- Motor pinion for the forearm's roll axis in a robot arm.
- Motor shaft: 19 mm, with a 6 mm key and an M6 thread in its end. Datum z = 0 is the shaft's shoulder; the shaft ends at z = 35.
- Mating wheel: module 1.5, 82 teeth, 90 mm away, teeth from z = 56 to 70.
- The pinion comes out with the motor through a 74 mm opening.
- 3.2 N m rated, 9.6 N m peak, reversing, at 2,930 rpm, in grease.
- 300 a year.

The wheel runs well beyond the end of the motor shaft, so the pinion has to reach out to it. At 90 mm centres the 82-tooth wheel calls for 38 teeth, 60 mm over the tips, which passes the 74 opening.

The bore is 36 mm long, 1 mm more than the shaft, so the end screw pulls the pinion onto the shoulder. Beyond the bore a 26 mm well runs through to the front and takes the screw and its washer.

The hub is 34 across, which leaves 4 mm of wall round the well. Peak tooth load is about 360 N, 27 mm beyond the shaft grip. It bends the hub with 9.7 N m, only 4 MPa.

The teeth are 16 wide, from z = 55 to 71, and overlap the wheel by 1 mm at each end. The piece is turned, broached and hobbed from 16MnCr5, then case-hardened. The bore is ground last so that the teeth run true.

CAD program (build123d, mm):

```python
"""J4 pinion."""

import math
from collections import namedtuple
from build123d import *

LEAD_IN = 0.5
TIGHT = 0.02
KEYS = {12: (4, 4, 2.5), 14: (5, 5, 3), 19: (6, 6, 3.5), 24: (8, 7, 4), 30: (8, 7, 4), 35: (10, 8, 5)}  # DIN 6885: width, height, depth in the shaft
KEY_ROOM = 0.3  # over the key, in the hub
Pattern = namedtuple("Pattern", "circle count size")
Motor = namedtuple("Motor", "label square plate spigot nose screws frame cap_d cap shaft reach shoulder end_screw kg socket", defaults=[23])
WRIST_MOTOR = Motor("AC servo motor 1 kW 400 V 3.2 Nm, 100 flange, 24 V brake, absolute encoder, PTC thermal protector", 100, 10, 95, 3, Pattern(115, 4, 8), 140, 74, 38, 19, 40, 5, 6, 4.7)
Gear = namedtuple("Gear", "module teeth")
J4_PINION = Gear(1.5, 38)
BACKLASH = 0.05  # modules, off each gear's teeth
MOTOR_FACE = 85
J4_TEETH = 146
TEETH_W = 14


def polar(r, angle):
    return r * math.cos(math.radians(angle)), r * math.sin(math.radians(angle))


def tip_r(gear):
    return gear.module * (gear.teeth + 2) / 2


def outline(points, plane=Plane.XY):
    """A closed outline; a third number rounds that corner."""
    with BuildSketch(plane) as sketch:
        Polygon(*[p[:2] for p in points], align=None)
        for x, y, r in (p for p in points if len(p) > 2):
            fillet(sketch.vertices().sort_by_distance((x, y, 0))[0], r)
    return sketch.sketch


def broken(points, size=LEAD_IN):
    """A turned profile (r, z), listed anticlockwise, with a chamfer on each square outside corner."""
    out = []
    for a, p, b in zip(points[-1:] + points, points, points[1:] + points[:1]):
        u, v = Vector(a[:2]) - Vector(p[:2]), Vector(b[:2]) - Vector(p[:2])
        square = p[0] > 0 and len(p) == 2 and abs(u.dot(v)) < 1e-9 and v.cross(u).Z > 0 and min(u.length, v.length) > 1.5 * size
        out += [(p[0] + w.X * size, p[1] + w.Y * size) for w in (u.normalized(), v.normalized())] if square else [p]
    return out


def turned(points, plane=Plane.XY, mode=Mode.ADD):
    """Revolves a profile (r, z) about the plane's normal."""
    return revolve(outline(points, Plane(plane.origin, plane.x_dir, -plane.y_dir)), Axis(plane.origin, plane.z_dir), mode=mode)


def cut_holes(*table):
    for holes in table:
        (how, d, _), z = holes.steps[0], 0
        points = [(0, 0)] + [(d / 2 + LEAD_IN, 0)] * (how == "seat")
        for k, (_, d, depth) in enumerate(holes.steps):
            points += [(d / 2, -z - LEAD_IN * (k == 0 and how == "seat")), (d / 2, -depth)] * (depth > z)
            z = depth
        cutter = turned(points + [(0, -z)], mode=Mode.PRIVATE)
        with Locations(*mouths(holes)):
            add(cutter, mode=Mode.SUBTRACT)


def mouths(holes, lift=0):
    """Where a screw or pin stands in each hole: lift above the mouth."""
    return [Plane(Vector(p) + holes.out * lift, z_dir=holes.out).location for p in holes.points]


def keyway(d, start, end):
    """The keyway of a hub, toward +X."""
    width, height, depth = KEYS[d]
    with Locations((0, 0, start)):
        Box(d / 2 + height - depth + KEY_ROOM, width, end - start, align=(Align.MIN, Align.CENTER, Align.MIN), mode=Mode.SUBTRACT)


def tooth_gap(module, teeth, backlash):
    """One gap of a 20 degree involute gear, about +X."""
    pitch, angle = module * teeth / 2, math.radians(20)
    base, root, top = pitch * math.cos(angle), pitch - 1.25 * module, pitch + 1.1 * module
    involute = lambda r: math.tan(a := math.acos(min(base / r, 1))) - a
    half = lambda r: math.degrees((math.pi / 2 + backlash) / teeth + involute(r) - involute(pitch))
    low = root + 0.3 * module
    flank = [polar(r, half(r)) for r in (max(low, base) + (top - max(low, base)) * k / 4 for k in range(5))]
    foot = [polar(root, half(low) - math.degrees(0.2 * module / root))] + [polar(low, half(low))] * (base > low)
    edges = [Edge.make_line((foot[0][0], -foot[0][1]), foot[0]), Edge.make_line((flank[-1][0], -flank[-1][1]), (top + module, 0)), Edge.make_line((top + module, 0), flank[-1])]
    for side in (1, -1):
        run = [(x, side * y) for x, y in foot + flank]
        edges += [Edge.make_line(a, b) for a, b in zip(run, run[1:len(foot) + 1])] + [Edge.make_spline([Vector(p) for p in run[len(foot):]])]
    return Face(Wire(edges))


def hob(gear, start, end):
    """Spur teeth, one of them on +X."""
    gap = Solid.extrude(Pos(0, 0, start - 0.1) * tooth_gap(*gear, BACKLASH), (0, 0, end - start + 0.2))
    with PolarLocations(0, gear.teeth, 180 / gear.teeth):
        add(gap, mode=Mode.SUBTRACT)


Blank = namedtuple("Blank", "gear start end profile bore keyed")


def seat_length(motor):
    return motor.reach - motor.shoulder + 1


def motor_pinion(gear, motor, start, end, hub, well, bearing=None):
    """It stands on the motor shaft's shoulder; the washer of its end screw lies in the well, and a bearing may sit in the well's mouth."""
    r, bore, grip = tip_r(gear), motor.shaft / 2, seat_length(motor)
    mouth = [((bearing.outside - TIGHT) / 2, end), ((bearing.outside - TIGHT) / 2, end - bearing.width), (well / 2, end - bearing.width)] if bearing else [(well / 2, end)]
    beyond = [*mouth, (well / 2, grip)] if end > grip else [(hub / 2, end), (hub / 2, grip)]
    return Blank(gear, start, end, [(bore, 0), (hub / 2, 0), (hub / 2, start), (r, start), (r, end), *beyond, (bore, grip)], motor.shaft, grip)


def wrist_pinion(gear, teeth_at):
    start = teeth_at - 1 - PINION_AT
    return motor_pinion(gear, WRIST_MOTOR, start, start + TEETH_W + 2, 34, 26)


PINION_AT = MOTOR_FACE + WRIST_MOTOR.shoulder
J4_PINION_BLANK = wrist_pinion(J4_PINION, J4_TEETH)


def spur_gear(blank, *holes):
    with BuildPart() as part:
        turned(broken(blank.profile))
        cut_holes(*holes)
        if blank.keyed:
            keyway(blank.bore, 0, blank.keyed)
        hob(blank.gear, blank.start, blank.end)
    return part.part


result = spur_gear(J4_PINION_BLANK)
```
